Please design the hub that fixes an encoder's glass disc to the end of a motor shaft. All heights start at the outer face of a 6 × 12 mm shim, which lies on the rear bearing's inner ring.

The shaft's tail, 5.99 mm across, ends at 6.5 mm and has an M3 thread. One M3 × 6 cap screw (head 5.5 mm) holds the hub. That joint also clamps the bearing ring, and carries up to 54 N when the shaft is pulled. The disc is 26 mm outside, 10 mm in the bore and 1 mm thick; its front face belongs at 8.8 mm. It is centred optically to 0.01 mm, then glued.

A fixed board with a 9 mm bore starts at 11 mm. Through that bore a tubular key must turn and hold the hub while the screw is tightened. Speed reaches 5000 rpm. We need 20,000 a year.

The disc's track must run true to the shaft, so the hub is turned, with bore and disc seat cut in one chucking. Aluminium 6061-T6 cuts quickly and adds little inertia.

The 6 mm bore is 7 mm deep, 0.5 mm more than the tail needs. The hub therefore seats on the shim and not on the shaft's end, and the screw clamps the bearing ring through it. A 1.6 mm web takes the screw's force, far more than 54 N needs.

A collar of 13 mm, 1.5 mm thick, supports the glass at 8.8 mm. The spigot above it is 9.9 mm, which leaves 0.05 mm all round to shift the disc before the glue cures.

The hub ends at 10.7 mm, 0.3 mm under the board. Across its end runs a slot 2 mm wide and 0.8 mm deep for the tubular key. A 6.5 mm counterbore, 2.1 mm deep, seats the screw's head, and the screw's own key can pass through the other.

The model, in CadQuery:

```python
"""Encoder disc hub. The shim's outer face is z = 0, and the brief's heights run toward -z."""

import cadquery as cq

COVER_AT = 102
COVER_SPIGOT = 4.5
LEAD_IN = 0.3
CLEARANCE = {2: 2.2, 2.5: 2.9, 3: 3.4}
REAR_BEARING = (8, 11.5, 19, 6)
REAR_BEARING_AT = 99
REAR_BEARING_END = REAR_BEARING_AT + REAR_BEARING[3]
TAIL_D = 6
TAIL_AT = 112
BASE_AT = COVER_AT + COVER_SPIGOT
BASE_HIGH = 10
DISC_BORE = 10
DISC = 1
DISC_PLAY = 0.1  # room to centre the disc's track on the hub's bore, to 0.01, before its glue is cured
READ_GAP = 0.3
SHIM = 0.5
DISC_HUB_AT, DISC_HUB_D, DISC_SEAT_D, DISC_SEAT, DISC_HUB_END = REAR_BEARING_END + SHIM, 10, 13, 1.5, 116.2
DISC_SCREW_AT, DISC_SCREW_ROOM, KEY_SLOT, KEY_DEEP = 114.1, 6.5, 2, 0.8  # counterbore to DIN 974; a tubular key in the slot turns and holds the hub, and the screw's key passes through it
DETECTOR_HIGH = 0.9
ENCODER_BOARD_AT = BASE_AT + BASE_HIGH
DISC_AT = ENCODER_BOARD_AT - DETECTOR_HIGH - READ_GAP - DISC


def half_section(points):
    return cq.Workplane("XZ").polyline([(x, -y) for x, y in points]).close()


DISC_SEAT_AT, DISC_HUB, DISC_SPIGOT = DISC_AT - DISC_HUB_AT, DISC_HUB_END - DISC_HUB_AT, DISC_BORE - DISC_PLAY
DISC_HUB_OUTSIDE = [(DISC_HUB_D / 2, 0), (DISC_HUB_D / 2, DISC_SEAT_AT - DISC_SEAT), (DISC_SEAT_D / 2, DISC_SEAT_AT - DISC_SEAT), (DISC_SEAT_D / 2, DISC_SEAT_AT),
                    (DISC_SPIGOT / 2, DISC_SEAT_AT), (DISC_SPIGOT / 2, DISC_HUB - LEAD_IN), (DISC_SPIGOT / 2 - LEAD_IN, DISC_HUB)]
DISC_HUB_DEEP = TAIL_AT + 0.5 - DISC_HUB_AT

hub = (
    half_section([*DISC_HUB_OUTSIDE, (0, DISC_HUB), (0, DISC_HUB_DEEP), (TAIL_D / 2, DISC_HUB_DEEP), (TAIL_D / 2, LEAD_IN), (TAIL_D / 2 + LEAD_IN, 0)])
    .revolve(360, (0, 0, 0), (0, 1, 0))
    .faces("<Z").workplane(origin=(0, 0, 0))
    .cboreHole(CLEARANCE[3], DISC_SCREW_ROOM, DISC_HUB_END - DISC_SCREW_AT)
    .faces("<Z").workplane(origin=(0, 0, 0))
    .rect(DISC_SEAT_D, KEY_SLOT)
    .cutBlind(-KEY_DEEP)
)

result = hub
```
